A tracked robot's running gear hangs beside its hull on shafts that stand out from the wall, two per side. Design that shaft. Distances run outward from the wall's outer face.

The wall has a welded socket: its face is at 6 mm, its 25 mm reamed seat is 45 deep with a 1 mm chamfer at its mouth, and an M20 thread follows as far as -64. On the shaft sit, in order:

- a roller's 25 x 47 x 16 ball bearing from 44 to 60, with a 32 mm inner ring; the roller's body starts at 35
- sleeves and two frame plates, all with 25 mm bores, from 60 to 176
- a second such bearing from 176 to 192
- an 8 mm washer and an M16 lock nut

In a hard landing one shaft may take 4,800 N at 118 mm. It works in mud and rain, and must go in by hand and tighten with a spanner. We need 400 a year.

Bending decides this part. At the socket's face the moment is 4,800 × 112 = 538 Nm, which gives 352 MPa on a 24.96 mm diameter. I therefore use 42CrMo4.

A thread would be a poor place for that moment. A plain spigot, 42 mm long, takes it in the reamed seat, and the M20 stud behind it only draws the 36 mm collar against the socket's face. A relief separates thread and spigot.

The collar has two flats, 30 mm across, for the spanner, and ends at 34 mm, just before the roller. A 31 mm neck goes on to 44 mm and stops the first bearing's inner ring. From there one 24.96 mm journal takes the whole stack. It ends 3 mm inside the last bearing, so the nut clamps the stack and not the shaft's shoulder.

Spigot and journal are turned 0.04 mm under size, so parts still go on by hand after zinc plating.

The part in CadQuery (millimetres):

```python
"""Stand-off shaft. z runs outward, and z = 0 is the track's middle, 118 mm out from the wall's outer face."""

import math
import cadquery as cq

HULL_X = 205
CLEAR = {3: 3.4, 4: 4.5, 5: 5.5, 6: 6.6, 8: 9, 12: 12.5, 16: 16.5}
PITCH = {3: 0.5, 4: 0.7, 5: 0.8, 6: 1, 8: 1.25, 12: 1.75, 16: 2, 20: 2.5}
TRACK_X = 323
WHEEL_U = 56
WHEEL_W = 27
WHEEL_LIP = 2
LARGE = dict(bore=25, d=47, w=16, ring=32, clip=1.75, groove=(49.5, 1.85), thread=16, washer=(30, CLEAR[16], 8), tip=103)  # a thick washer, since the nut is smaller than the bearing's bore
BEARING_U = WHEEL_U + WHEEL_LIP
WASHER_U, LARGE_SPACER_D = BEARING_U + LARGE["w"], LARGE["ring"] - 1
PLATED_SLIP = 0.04  # journals and spigots that go in by hand, before their zinc
STAND_U = HULL_X - TRACK_X
BOSS_L = 64
BOSS_FLANGE = (50, 6)
BOSS_SEAT = 45
BOSS_THREAD = 20
COLLAR_D, COLLAR_U, FLATS, FLATS_W, FLATS_U = 36, STAND_U + BOSS_FLANGE[1], 30, 18, -90


def eased(corners):
    """Corners (diameter, z) or (diameter, z, chamfer) of a turned outline, as points with the chamfers cut."""
    points = []
    for k, (d, z, *chamfer) in enumerate(corners):
        if not chamfer:
            points.append((d, z))
            continue
        for other in (corners[k - 1], corners[(k + 1) % len(corners)]):
            share = chamfer[0] / math.hypot((other[0] - d) / 2, other[1] - z)
            points.append((d + (other[0] - d) * share, z + (other[1] - z) * share))
    return points


def section(corners):
    """Half the section of a round piece, to be revolved about z."""
    return cq.Workplane("XZ").polyline([(d / 2, z) for d, z in eased(corners)]).close()


def threaded_end(bearing):
    """Corners of an axle's end, from its journal to its tip: a relief inside the bearing, then the thread, which centres the washer."""
    journal, thread, end = bearing["bore"] - PLATED_SLIP, bearing["thread"], WASHER_U - 3
    root = thread - 1.5 * PITCH[thread]
    return [(journal, end, 0.5), (root, end), (root, end + 4), (thread, end + 4), (thread, bearing["tip"], 1.5), (0, bearing["tip"])]


def stand_off_outline():
    """Its spigot takes the bending in the boss's reamed seat, and the stud behind it only draws the collar onto the boss's bare face."""
    journal, root = LARGE["bore"] - PLATED_SLIP, BOSS_THREAD - 1.5 * PITCH[BOSS_THREAD]
    tip, spigot, step = STAND_U - BOSS_L + 1, COLLAR_U - BOSS_SEAT + 3, -WHEEL_U - WHEEL_W - 1
    stud = [(0, tip), (BOSS_THREAD, tip, 2), (BOSS_THREAD, spigot - 5), (root, spigot - 5), (root, spigot), (journal, spigot, 1), (journal, COLLAR_U, 0.8)]
    collar = [(COLLAR_D, COLLAR_U), (COLLAR_D, step), (LARGE_SPACER_D, step), (LARGE_SPACER_D, -WASHER_U, 0.5), (journal, -WASHER_U)]  # the tool leaves R0.4 in each root
    return stud + collar + threaded_end(LARGE)


shaft = section(stand_off_outline()).revolve(360, (0, 0, 0), (0, 1, 0))

# spanner flats
flats = (
    cq.Workplane("XY", origin=(0, 0, FLATS_U - FLATS_W / 2))
    .pushPoints([(0, -(FLATS + COLLAR_D) / 2), (0, (FLATS + COLLAR_D) / 2)])
    .box(COLLAR_D, COLLAR_D, FLATS_W)
)

result = shaft.cut(flats)
```
